One arm of a suit stand's hanger must give a jacket shoulder support at least 45 mm broad near its outer end, with nothing sharp. 2,000 a year.

Datum is the middle of its joint with the hanger's neck, on the underside. There the neck is 28 mm thick, 26 mm high, and slopes down outward at 24 degrees. It ends in four tapered fingers across the thickness, at 6.7 mm pitch, 9.75 mm long and 1.6 mm wide at the tips.

An upright supports the arm 87.8 mm outward and 49.3 mm below the datum. Its top is 22 mm wide and 30 mm fore and aft, cut at 34.5 degrees, falling outward. Two vertical 8 mm dowels rise 16 mm from it, 7 mm fore and aft of centre.

Loads: 43 N down on the outer end; 8,800 N mm at the joint. Keep within 185 mm horizontally.

Between joint and upright the slope grows from 24 to 34.5 degrees. An underside on a 550 mm radius gives both, and carries on to the nose. Across its width the underside is flat, so it sits on the upright's plain mitre with a gap of under 0.2 mm for glue.

The arm starts 28 mm thick at the neck and swells to 55.5 mm at 150 mm along, 34 mm of it forward of the centre line. An elliptic nose 38 mm long closes the end. If the underside's 1.5 mm edge merely shrank with the nose, it would thin to under 0.1 mm at the tip, which is sharp. So the underside rises 6.5 mm along the nose, and its corners are rounded more fully toward the tip: in the middle of the tip the edge keeps a radius of over 1 mm, and the nose ends in a blunt flat 3 mm wide. To either side the radius falls well below 1 mm, but where it does the surface turns by under 30 degrees, so it stays blunt. The top is rounded, from 12 mm radius at the neck to 23.5 mm at the shoulder, so the cloth lies on a curve. Loads are light: 8,800 N mm puts about 3 MPa on the 28 × 26 mm section at the joint, and 43 N on the 75 mm beyond the upright is 3,200 N mm, under 2 MPa.

I use beech with the grain along the arm, routed from both sides. Four tapered grooves take the neck's fingers. The two 8 mm dowel holes are drilled vertically as the arm stands, 17 mm deep at their centres, in a jig.

The part in CadQuery (millimetres):

```python
"""Right arm. The origin is the middle of the joint, on the underside.

x runs outward along the joint, which falls at 24 degrees as the arm stands; the front is toward -y.
"""

from math import asin, cos, degrees, radians, sin, sqrt, tan
import cadquery as cq

span = 300  # between the uprights, and between the feet
side_t = 22  # thickness of uprights and feet
side_x = (span + side_t) / 2
ease = 1.5  # radius on the edges
glue_room = 0.25
dowel_d = 8
dowel_holes = (17, 20)
neck_t = 28
neck_round = 12
arch_z, arch_r, arm_r, joint_angle = 981, 180, 550, 24
finger_l, finger_pitch, fingers = 10, 6.7, 4  # tapered: they wedge tight on their flanks
finger_tip = 1.5  # the bottom of a groove is as wide as the saw
finger_end = finger_l / 2 - glue_room
arm_rows = [*[(s, -neck_t / 2, neck_t / 2, h) for s, h in ((-8, 29), (finger_l / 2, 26), (30, 23.5))],
            (60, -15, 15, 22.5), (85, -18, 17, 23.5), (110, -24, 19, 25), (132, -31, 21, 26.5), (150, -34, 21.5, 26.5)]
nose_l, nose_sweep = 38, -3
nose_rise = 6.5  # from the underside up to the tip: keeps the middle of the edge there over 1 mm in radius
arm_dowel_y = 7


def turned_y(angle):
    return cq.Location((0, 0, 0), (0, 1, 0), angle)


neck_joint = cq.Location((0, 0, -arch_r)) * turned_y(joint_angle) * cq.Location((0, 0, arch_r))
joint = cq.Location((0, 0, arch_z)) * neck_joint
arm_centre = cq.Vector((joint * cq.Location((0, 0, -arm_r))).toTuple()[0])
seat_angle = degrees(asin((side_x - arm_centre.x) / arm_r))
seat_z = arm_centre.z + sqrt(arm_r**2 - (side_t / 2 / cos(radians(seat_angle)))**2) * cos(radians(seat_angle))


def drilled(at, along, d, depth):
    """The room that a 118 degree drill leaves, from outside the face to its point."""
    hole = (
        cq.Workplane("XZ")
        .polyline([(0, -d), (d / 2, -d), (d / 2, depth), (0, depth + d / 2 / tan(radians(59)))])
        .close()
        .revolve(360, (0, 0, 0), (0, 1, 0))
    )
    return cq.Workplane(obj=hole.val().moved(cq.Plane(origin=at, normal=along).location))


arm_up = (-sin(radians(joint_angle)), 0, cos(radians(joint_angle)))
slope_lead = dowel_d / 2  # a hole in the sloping underside starts below it
arm_holes = [((joint.inverse * cq.Location((side_x, s * arm_dowel_y, seat_z - slope_lead))).toTuple()[0], arm_up, dowel_d, dowel_holes[0] + slope_lead) for s in (-1, 1)]


def comb(count):
    """The tapered grooves between the fingers, about the middle of the joint; they open toward +x."""
    flank = [(-finger_l / 2, finger_tip / 2), (finger_l / 2, (finger_pitch - finger_tip) / 2)]
    groove = (
        cq.Workplane("XY")
        .polyline([(x, -y) for x, y in flank] + flank[::-1])
        .close()
        .extrude(2 * neck_t, both=True)
        .val()
    )
    return cq.Workplane("XY").rarray(1, finger_pitch, 1, count).eachpoint(lambda loc: groove.moved(loc))


def arm_body():
    """The right arm before its joints are cut: flat below, round above, closed by an elliptic nose."""
    start, front, back, height = arm_rows[-1]
    rows = [(s, (y0 + y1) / 2, y1 - y0, h, 1) for s, y0, y1, h in arm_rows]
    rows += [(start + nose_l * sin(a), (front + back) / 2 + nose_sweep * sin(a), back - front, height, cos(a)) for a in map(radians, (20, 38, 54, 68, 79, 87))]
    sections = []
    for s, y, w, h, size in rows:
        low_r = ease + (nose_rise - ease) * (1 - size)  # the lower corners grow fuller toward the tip
        section = (
            cq.Sketch()
            .rect(w * size, h * size)
            .vertices(">Y")
            .fillet(min(neck_round * w / neck_t, h - ease - low_r) * size)
            .reset()
            .vertices("<Y")
            .fillet(low_r * size)
            .reset()
        )
        middle = arm_r + nose_rise * (1 - size) + h * size / 2
        place = cq.Location((0, 0, -arm_r)) * turned_y(degrees(s / arm_r)) * cq.Location((0, y, middle))
        sections += [face.outerWire() for face in section.moved(place * cq.Plane.named("YZ").location)]
    return cq.Workplane(obj=cq.Solid.makeLoft(sections))


beyond_fingers = (
    cq.Workplane("YZ", origin=(-finger_end, 0, 0))
    .rect(4 * neck_t, 4 * neck_t)
    .extrude(-neck_t)
)

arm = (
    arm_body()
    .cut(beyond_fingers)
    .cut(comb(fingers).rotate((0, 0, 0), (0, 0, 1), 180))
)
for hole in arm_holes:
    arm = arm.cut(drilled(*hole))

result = arm
```
